Guard five live screw terminals at the end of a transformer. Datum: centre of the core's top face, x towards that end, z up.

- Screws at x = 67, pitch 18.5. Heads 8 mm across, domed, 3.1 high, underside z = 42.5. A loosened screw rises 1.1 mm, then spins free; it must stay captive and reachable by screwdriver.
- Wires enter from the front at z = 13.5 to 21 and stay connected when this part comes off upward.
- The hood's opening starts at x = 46.5, half width 54, sides flared 7°. A rim there has its underside at z = 42. Blade slots at y = -18.5 and 37 (other end: 18.5 and -37) lead to it. At y = -37 and 18.5 (other end: 37 and -18.5) the rim's lower edge is a ramp, 10 mm high, which pushes a latch back as it is pulled up. Removal must need a tool.
- Walls between terminals: 1.8 thick, top z = 40, rear edge x = 53.5.
- Links on three walls (y = -9.25, 9.25 and 27.75) at x = 59 reach z = 48; keep them down.
- Wiring visible; must not feed a flame; 40,000 a year.

To show the wiring, the cover is moulded in clear PC V0, with one slide for the front face.

The wire entries are 10.5 mm wide and open at the bottom, so the cover lifts straight off over connected wires.

Screwdriver wells start 9 mm wide and narrow to about 7 mm above each screw, less than its 8 mm head. The head has 1.4 mm of room, more than the 1.1 mm that it rises, so the screw spins free but cannot leave.

Four square latches catch 1 mm under the hood's rim. They sit on arms 11 mm wide, freed by slits. With about 18 mm from root to catch and 1.5 mm of thickness at the root, the strain is 1.5 x 1.5 x 1 / 18², about 0.7%. The outer two have only 16 mm under the crowned top, which makes it 0.9%. At either end of the transformer, two of the four are in line with the blade slots and hold until a blade frees them. The other two meet the rim's ramps and slide out as the cover is lifted.

Barriers 1.3 mm thick at the foot and 2.2 mm at the top stand on the walls between the terminals and hook behind their rear edges, which draws the cover in. Three are notched over the links and leave them 0.5 mm.

The model, in CadQuery:

```python
"""Terminal cover."""

import math
import cadquery as cq

WALL, DRAFT, RIB_DRAFT, PLAY = 2, 1, 0.5, 0.25
HOOD_X, HOOD_Y, SKIRT, CROWN = 85, 76.5, 15, 61.5
LEAN = math.tan(math.radians(DRAFT))
BOW_R, CROWN_R, CORNER_R, EDGE_R = 290, 300, 7.5, 2.5
BAY_X, BAY_Y, BAY_FLARE, BAY_R = 46.5, 54, 7, 2  # opening for a cover: inner edge, half width, angle of its sides, corner
RIM_T = 1.5
RIM_Z = 42
PITCH = 18.5
POLES = [k * PITCH for k in range(-2, 3)]
WALLS = [(k + 0.5) * PITCH for k in range(-3, 3)]
VENT_PAIR = 7
SILL = 9  # top of the wall under a cover
CATCH_PLAY = 0.15
SCREW_X = 67
BAR_Z = 21
SCREW_L = 20
HEAD = (8, 3.1)
CAGE_T = 1.5
CAGE_R = 0.75
CAGE_L = 8
BAR_T = 1.5
HEAD_Z = BAR_Z + BAR_T + SCREW_L
LUG_X = (57, 61)
COUPLER_X = sum(LUG_X) / 2
COUPLER_Z = (18, 34.5, 36, 48)  # tips, roots of the springs, underside and top of the bridge
DIVIDER_X = 53.5
POCKET_H = 40
CARRIER_WALL = 1.8
POCKET_PLAY = 0.2
POCKET_X = (SCREW_X - CAGE_L / 2 - POCKET_PLAY, SCREW_X + CAGE_L / 2 + POCKET_PLAY)
CHUTE_X = POCKET_X[1] + CAGE_R + CAGE_T  # front of the room for a terminal's clamp
FRONT_X = CHUTE_X + CARRIER_WALL
THROAT = (6.5, 7.5)
THROAT_Z = BAR_Z - THROAT[1] / 2
PROUD, COVER_Z = 0.8, SILL + PLAY
LATCH = (1, 10, 5)
LATCH_AT = POLES[:2] + POLES[3:]
ARM_W = 11
ARM_SLIT = 1.5
COVER_SKIRT = RIM_Z - CATCH_PLAY - LATCH[2]
WELL_D, WELL_DRAFT, WELL_OUT, SEAT_H = 9, 3.5, 11.5, 3.8  # the wells narrow to less than a screw's head
BARRIER_T, BARRIER_X = 1.3, 48  # barriers between the poles
HOOK_Z, HOOK_LEAD = 28, (2.5, 7)  # their hooks draw the cover in behind the walls between the terminals
SLIT_X, SLIT_L, SLIT_W = 55, 8, 2.2
ENTRY_W, ENTRY_TOP, ENTRY_FLARE = 10.5, 23, 40
FACE_RIBS, FACE_RIB_L, FACE_RIB_H, FACE_RIB_OUT = (30, 37, 44), 86, 2.4, 1.2


def block(x0, x1, y0, y1, z0, z1, draft=0.0):
    """A rib or pad with these sizes at z0, drafted towards z1."""
    length, width = abs(x1 - x0), abs(y1 - y0)
    loss = 2 * (z1 - z0) * math.tan(math.radians(draft))
    return (
        cq.Workplane("XY", origin=((x0 + x1) / 2, (y0 + y1) / 2, z0))
        .rect(length, width)
        .workplane(offset=z1 - z0)
        .rect(length - loss, width - loss)
        .loft(ruled=True)
    )


def front(y, z, inset=0.0):
    """X of the hood's bowed end."""
    return HOOD_X - BOW_R + math.sqrt((BOW_R - inset - (z + SKIRT) * LEAN) ** 2 - y**2)


def hood_body(inset=0.0, lift=0.0):
    """The form that hood and covers share: bowed ends under a crowned top."""
    y = HOOD_Y - inset
    x = front(y, -SKIRT, inset)
    plan = (
        cq.Sketch()
        .arc((x, -y), (HOOD_X - inset, 0), (x, y))
        .segment((x, y), (-x, y))
        .arc((-x, y), (-HOOD_X + inset, 0), (-x, -y))
        .segment((-x, -y), (x, -y))
        .assemble()
        .vertices()
        .fillet(CORNER_R - inset)
    )
    crown = (
        cq.Workplane("YZ", origin=(-HOOD_X - 1, 0, CROWN + lift - CROWN_R))
        .circle(CROWN_R - inset)
        .extrude(2 * (HOOD_X + 1))
    )
    return (
        cq.Workplane("XY", origin=(0, 0, -SKIRT))
        .placeSketch(plan)
        .extrude(SKIRT + CROWN + 2, taper=DRAFT)
        .intersect(crown)
        .faces(">Z")
        .edges()
        .fillet(max(EDGE_R - inset, 0.5))
    )


def bay_edge(x, z, inset=0.0):
    """X of the opening's inner edge at height z, and its half width at x."""
    return BAY_X + (CROWN - z) * LEAN + inset, BAY_Y + z * LEAN - inset + (x - BAY_X) * math.tan(math.radians(BAY_FLARE))


def bay(inset=0.0, z0=0.0, draft=DRAFT):
    """The room of a terminal cover, open upward and to the front."""
    flare = math.radians(BAY_FLARE)
    inner, outer = bay_edge(0, z0, inset)[0], HOOD_X + 10
    height = CROWN + 2 - z0

    def plan(grow):
        side = [
            (x, bay_edge(x, z0, inset)[1] + grow / math.cos(flare))
            for x in (inner - grow, outer)
        ]
        points = [(x, -y) for x, y in side] + side[::-1]
        return (
            cq.Sketch()
            .polygon(points + points[:1])
            .vertices("<X")
            .fillet(max(BAY_R - inset, 1) + grow)
        )

    top = plan(height * math.tan(math.radians(draft))).moved(cq.Location(cq.Vector(0, 0, height)))
    return cq.Workplane("XY", origin=(0, 0, z0)).placeSketch(plan(0), top).loft(ruled=True)


def barb(catch, width, height):
    """A catch on a wall at x = 0. Its square holding face lies at z = 0, its lead-in below."""
    return (
        cq.Workplane("XZ", origin=(0, width / 2, 0))
        .polyline([(-1, 0), (-1, -height), (-0.2, -height), (catch + PLAY, -0.8), (catch + PLAY, 0)])
        .close()
        .extrude(width)
    )


def channel(catch, width, height):
    """A shallow channel that leaves a barb's holding face open upward."""
    return block(-0.1, catch + 2 * PLAY, -width / 2 - PLAY, width / 2 + PLAY, 0, height, -RIB_DRAFT)


def entries():
    """Wire entries, flared outward."""
    height = ENTRY_TOP - SILL + 2

    def outline(x, grow):
        return (
            cq.Sketch()
            .rect(ENTRY_W + 2 * grow, height + 2 * grow)
            .vertices()
            .fillet(1 + grow)
            .moved(cq.Location(cq.Vector(0, 0, x)))
        )

    sections = [
        outline(-3, -3 * LEAN),
        outline(0, 0),
        outline(WALL + 0.8, (WALL + 0.8) * math.tan(math.radians(ENTRY_FLARE))),
    ]
    mouths = cq.Workplane("XY")
    for y in POLES:
        mouths = mouths.add(
            cq.Workplane("YZ", origin=(front(y, THROAT_Z, WALL - 0.5), y, ENTRY_TOP - height / 2))
            .placeSketch(*sections)
            .loft(ruled=True)
        )
    return mouths.combine()


def wells():
    """Screwdriver wells, and the pair of slits behind each."""
    bores = (
        cq.Workplane("XY", origin=(SCREW_X, 0, CROWN + 2))
        .rarray(1, PITCH, 1, len(POLES))
        .circle(WELL_D / 2)
        .extrude(HEAD_Z + SEAT_H - CROWN - 2, taper=WELL_DRAFT)
    )
    depth = 4 * WALL
    slit = (
        cq.Workplane("XY", origin=(SLIT_X, 0, CROWN + 2 - depth))
        .slot2D(SLIT_L - 2 * depth * LEAN, SLIT_W - 2 * depth * LEAN)
        .workplane(offset=depth)
        .slot2D(SLIT_L, SLIT_W)
        .loft(ruled=True)
    )
    for y in POLES:
        for side in (-1, 1):
            bores = bores.union(slit.translate((0, y + side * VENT_PAIR / 2, 0)))
    return bores


def latches():
    """Places of the cover's barbs under the hood's rim."""
    x = bay_edge(0, RIM_Z, PLAY)[0]
    return [cq.Location(cq.Vector(x, y, RIM_Z - CATCH_PLAY), cq.Vector(0, 0, 1), 180) for y in LATCH_AT]


def barriers():
    """They stand on the walls between the terminals and hook behind them; three are notched, and keep the coupling links down."""
    walls = cq.Workplane("XY")
    for y in WALLS:
        walls = walls.add(
            block(BARRIER_X, HOOD_X, y - BARRIER_T / 2, y + BARRIER_T / 2, COVER_Z, CROWN + 2, -RIB_DRAFT)
        )
    carrier = (
        cq.Workplane("XZ", origin=(0, BAY_Y, 0))
        .polyline([
            (0, 0), (FRONT_X + 1.5, 0), (FRONT_X + 0.5, POCKET_H), (DIVIDER_X + 0.1, POCKET_H),
            (DIVIDER_X, HOOK_Z + HOOK_LEAD[1]), (DIVIDER_X - HOOK_LEAD[0], HOOK_Z), (0, HOOK_Z),
        ])
        .close()
        .extrude(2 * BAY_Y)
    )
    walls = walls.combine().cut(carrier)
    notch = block(-1.3, 1.3, -WALL, WALL, POCKET_H, COUPLER_Z[-1] + 2 * PLAY, DRAFT)
    for y in WALLS[2:5]:
        walls = walls.cut(notch.translate((COUPLER_X, y, 0)))
    return walls


cover = bay(PLAY, COVER_SKIRT).cut(bay(PLAY + RIM_T, COVER_SKIRT, -RIB_DRAFT))
arm_slit = block(-1, 4, -ARM_SLIT / 2, ARM_SLIT / 2, COVER_SKIRT, CROWN + 2, RIB_DRAFT)
for y in LATCH_AT:  # slits free the latches' arms
    for side in (-1, 1):
        cover = cover.cut(arm_slit.translate((BAY_X, y + side * (ARM_W + ARM_SLIT) / 2, 0)))
cover = cover.union(barriers())
screws = cq.Workplane("XY", origin=(SCREW_X, 0, HEAD_Z)).rarray(1, PITCH, 1, len(POLES))
cover = cover.union(screws.circle(WELL_OUT / 2).extrude(CROWN + 2 - HEAD_Z, taper=-DRAFT))
cover = cover.intersect(hood_body(WALL / 2, PROUD))
cover = cover.union(hood_body(0, PROUD).cut(hood_body(WALL, PROUD)).intersect(bay(PLAY, COVER_Z)))

# seats that keep the screws captive
seats = (
    cq.Workplane("XY", origin=(SCREW_X, 0, HEAD_Z))
    .rarray(1, PITCH, 1, len(POLES))
    .circle(HEAD[0] / 2 + PLAY)
    .extrude(SEAT_H, taper=DRAFT)
)
cover = cover.cut(seats)

for z in FACE_RIBS:
    y = FACE_RIB_L / 2
    x_in, x_out = front(y, z, WALL / 2), front(y, z, -FACE_RIB_OUT)
    cover = cover.union(
        cq.Workplane("XY", origin=(0, 0, z - FACE_RIB_H / 2))
        .moveTo(x_in, -y)
        .lineTo(x_out, -y)
        .threePointArc((front(0, z, -FACE_RIB_OUT), 0), (x_out, y))
        .lineTo(x_in, y)
        .threePointArc((front(0, z, WALL / 2), 0), (x_in, -y))
        .close()
        .extrude(FACE_RIB_H)
    )

for place in latches():
    cover = cover.union(cq.Workplane(obj=barb(*LATCH).val().moved(place)))
cover = cover.cut(wells()).cut(entries())
for place in latches():
    cover = cover.cut(cq.Workplane(obj=channel(LATCH[0], ARM_W + 1, CROWN + 2 - RIM_Z).val().moved(place)))

result = cover
```
